Each side of a 400 kg carrier robot has a swinging arm with a drive wheel ahead of its pivot and a caster behind. Design its main plate. Take y rearward from the axle, z from the ground.

- Wheel reducer at (0, 100): pilot 80 mm, six M8 threads on 102 mm.
- Pivot tube, 31 mm outside, at (188, 78); swing ±2.4°.
- Caster seat: a welded plate, underside at z 100, with a 25 mm tongue reaching forward to y 175. The caster pushes up with 1.7 kN, as far back as y 308 and, as it swivels, up to 48 mm inboard of the plate's middle.
- Stop tab, 9.5 mm thick with a 24 mm tongue, at y −132, its underside at z 134. A spring presses it down with 156 N.
- Wheel guard: M5 screws 72 mm from the axle, 15° above horizontal.

Stay clear of a deck (top z 108, ahead of y −118), a cable duct (z 173), a frame notch (bottom z 60, y 208 to 216) and the caster's wheels (top z 75), which swivel about y 290 and reach 68 mm from there. 600 a year.

All the interfaces lie in one plane, so a single profile can join them: 12.7 mm S235, laser cut, with no bends. Forging or casting would need tools for a shape that the laser cuts directly.

The tail settles the thickness. It must pass over the frame notch and the caster's wheels, and under the caster's seat. With 3 mm to spare over the wheels, that leaves 22 mm of height from y 225 rearward. At y 225, 1.7 kN × 83 mm = 141 N m gives 138 MPa in bending. The caster stands 30 mm inboard, and when it turns sideways its wheels push up to 18 mm further in. That twist of 1.7 kN × 48 mm = 82 N m adds 97 MPa of shear: together at most 217 MPa against a yield of 235, without counting the welded seat. A step at y 175 stops the seat's tongue.

The nose starts at z 126, so at full swing it still clears the deck by about 3.5 mm. A slot of 24.2 × 9.7 mm locates the stop tab for welding.

The reducer's pilot has 0.3 mm of play in its bore, and its screws pass through six 9 mm holes. The guard's two M5 holes are tapped. A 44 mm window between axle and pivot saves 0.15 kg where the stress is low. Powder coating follows welding.

The part in CadQuery (millimetres):

```python
"""Rocker. Its outline is drawn in the robot's y and z."""

import math
import cadquery as cq

END_R = 422  # half the width of the rectangle that trims the discs at DECK_Z
DECK_T = 7.94
DECK_Z = 100
TAB, TAB_PLAY = 24, 0.2
WHEEL_D = 200
HUB_PCD = 102
HUB_PILOT = 80
ROCKER_T = 12.7
ROCKER_R = 64
ROCKER_BOSS_R = 23
ROCKER_KNEE, ROCKER_TAIL, ROCKER_CHIN = 225, 245, 78  # its tail passes over the frame notch and the caster's wheels
ROCKER_NOSE, ROCKER_THROAT, ROCKER_NOSE_Z, ROCKER_TOP = -157, -108, (126, 152), 158  # its nose passes between the front deck and the duct
ROCKER_WINDOW, ROCKER_WINDOW_AT = 44, (108, 88)
ROCKER_SWING = 2.4  # degrees each way
PIVOT_Y, PIVOT_Z = 188, 78
TUBE_D = 31
SHOE_TONGUE = (25, 175)
ROD_AT = (252, -132)
STOP_TAB = (46, 9.53)
BUFFER = (28, 12)
GUARD_SCREW_R, GUARD_SCREW_ANGLE = 72, 15


def tan(angle):
    return math.tan(math.radians(angle))


def polar(r, angle):
    return r * math.cos(math.radians(angle)), r * math.sin(math.radians(angle))


def circle_of(r, count, start=0):
    return [polar(r, start + k * 360 / count) for k in range(count)]


def moved(spots, by):
    return [(x + by[0], y + by[1]) for x, y in spots]


def both(spots):
    """Spots, and their mirror images about x = 0, which come first."""
    return [(side * x, y) for side in (-1, 1) for x, y in spots]


DECK_TOP = DECK_Z + DECK_T
GUARD_HOLES = both([polar(GUARD_SCREW_R, GUARD_SCREW_ANGLE)])
HUB_HOLES = circle_of(HUB_PCD / 2, 6)
AXLE_Z = WHEEL_D / 2
NOSE_TRAVEL = round((PIVOT_Y - ROD_AT[1] + BUFFER[0] / 2) * tan(ROCKER_SWING), 1)
STOP_TAB_Z = DECK_TOP + BUFFER[1] + NOSE_TRAVEL

axle, pivot, (low, high) = (0, AXLE_Z), (PIVOT_Y, PIVOT_Z), ROCKER_NOSE_Z
chest, belly = moved([polar(ROCKER_R - 1, 222), polar(ROCKER_R - 1, 276)], axle)
heel, instep = moved([polar(ROCKER_BOSS_R - 1, 276), polar(ROCKER_BOSS_R - 1, 305)], pivot)
outline = [
    chest, belly, heel, instep,
    (ROCKER_KNEE, ROCKER_CHIN), (ROCKER_TAIL, ROCKER_CHIN), (ROCKER_TAIL, DECK_Z),
    (SHOE_TONGUE[1], DECK_Z), (SHOE_TONGUE[1], DECK_Z + ROCKER_T),
    (ROCKER_R / 2, ROCKER_TOP), (-ROCKER_R / 2, ROCKER_TOP),
    (ROCKER_NOSE, high), (ROCKER_NOSE, low), (ROCKER_THROAT, low),
]

rocker = (
    cq.Workplane("XY")
    .moveTo(*axle).circle(ROCKER_R)
    .moveTo(*pivot).circle(ROCKER_BOSS_R)
    .extrude(ROCKER_T)
    .intersect(cq.Workplane("XY").rect(2 * END_R, 2 * DECK_Z).extrude(ROCKER_T))
    .union(cq.Workplane("XY").polyline(outline).close().extrude(ROCKER_T))
)
rocker = (
    rocker
    .pushPoints([axle]).circle((HUB_PILOT + 0.3) / 2).cutThruAll()
    .pushPoints([pivot]).circle((TUBE_D + 0.3) / 2).cutThruAll()
    .pushPoints([ROCKER_WINDOW_AT]).circle(ROCKER_WINDOW / 2).cutThruAll()
    .pushPoints(moved(HUB_HOLES, axle)).circle(9 / 2).cutThruAll()
    .pushPoints(moved(GUARD_HOLES, axle)).circle(5 / 2).cutThruAll()  # M5
    .pushPoints([(ROD_AT[1], STOP_TAB_Z + STOP_TAB[1] / 2)])
    .rect(TAB + TAB_PLAY, STOP_TAB[1] + TAB_PLAY).cutThruAll()
)

result = rocker
```
